A servo's lead leaves its plastic case through a notch. Something has to close that notch against dust and keep the wires from being cut or pulled at the edge.

- Notch: 5.6 mm wide at its floor, 5.87 mm at its top, and 2.6 mm high once the case is shut, in a wall 1.5 mm thick. It is open at the top until the second case part closes it.
- Lead: three round cores of 1.3 mm side by side, 3.9 x 1.3 mm.
- Inside, a circuit board starts 1.7 mm behind the wall.
- The lead is bent and tugged by hand, between -10 and 50 °C.
- It is threaded onto the lead before the plug is fitted.
- 100,000 a year.

The part has to grip the lead, fill the notch and bend, so it is a soft thermoplastic elastomer, injection moulded around a blade that forms the lead's passage.

Two flanges of 7 x 3.8 mm stand either side of the 1.5 mm wall and lock the boot in place when the lead is pulled. Each is 1.2 mm thick, so the inner one stays clear of the board. The neck between them is 0.35 mm higher than the notch and 0.35 mm wider than its floor. At the notch's top it is only 0.08 mm wider, but there the squeeze in height also presses it outward. Closing the case squeezes it, which seals the notch and clamps the lead. The passage is 3.75 x 1.15 mm, 0.15 mm under the lead's size, so it already grips before that.

Outside, a sleeve of 3.8 mm tapers from 6.4 x 3.2 to 5.4 x 2.6 mm. It gets softer toward its end, so the wires bend gradually and not at the edge of the case.

The model, in CadQuery:

```python
"""Cable boot. Along x from the case's outer face; the case wall sits between its two flanges."""

import cadquery as cq

SIDE_WALL = 1.5
WIRE_D = 1.3
BOOT_BORE = 3 * WIRE_D - 0.15, WIRE_D - 0.15  # grips the lead
NECK_W, NECK_H, NECK_SQUEEZE = 5.6, 2.6, 0.35  # the case squeezes the boot onto the lead
FLANGE_W, FLANGE_H, FLANGE_T = 7, 3.8, 1.2
SLEEVE_L, SLEEVE_ROOT, SLEEVE_TIP = 3.8, (6.4, 3.2), (5.4, 2.6)

boot = (
    cq.Workplane(origin=(-SIDE_WALL, 0, 0))
    .box(SIDE_WALL, NECK_W + NECK_SQUEEZE, NECK_H + NECK_SQUEEZE, centered=(False, True, True))
    .edges("|X")
    .fillet(0.5)
)
for x in 0, -SIDE_WALL - FLANGE_T:
    flange = (
        cq.Workplane(origin=(x, 0, 0))
        .box(FLANGE_T, FLANGE_W, FLANGE_H, centered=(False, True, True))
        .edges("|X")
        .fillet(0.8)
        .faces("|X")
        .edges()
        .fillet(0.3)
    )
    boot = boot.union(flange)

root = cq.Sketch().rect(*SLEEVE_ROOT).vertices().fillet(0.6).reset()
tip = cq.Sketch().rect(*SLEEVE_TIP).vertices().fillet(0.6).reset()
sleeve = (
    cq.Workplane("YZ", origin=(FLANGE_T, 0, 0))
    .placeSketch(root, tip.moved(cq.Location((0, 0, SLEEVE_L))))
    .loft(ruled=True)
    .faces(">X")
    .edges()
    .fillet(0.2)
)
bore = cq.Workplane("YZ").slot2D(*BOOT_BORE).extrude(FLANGE_T + SLEEVE_L, both=True)

result = boot.union(sleeve).cut(bore)
```
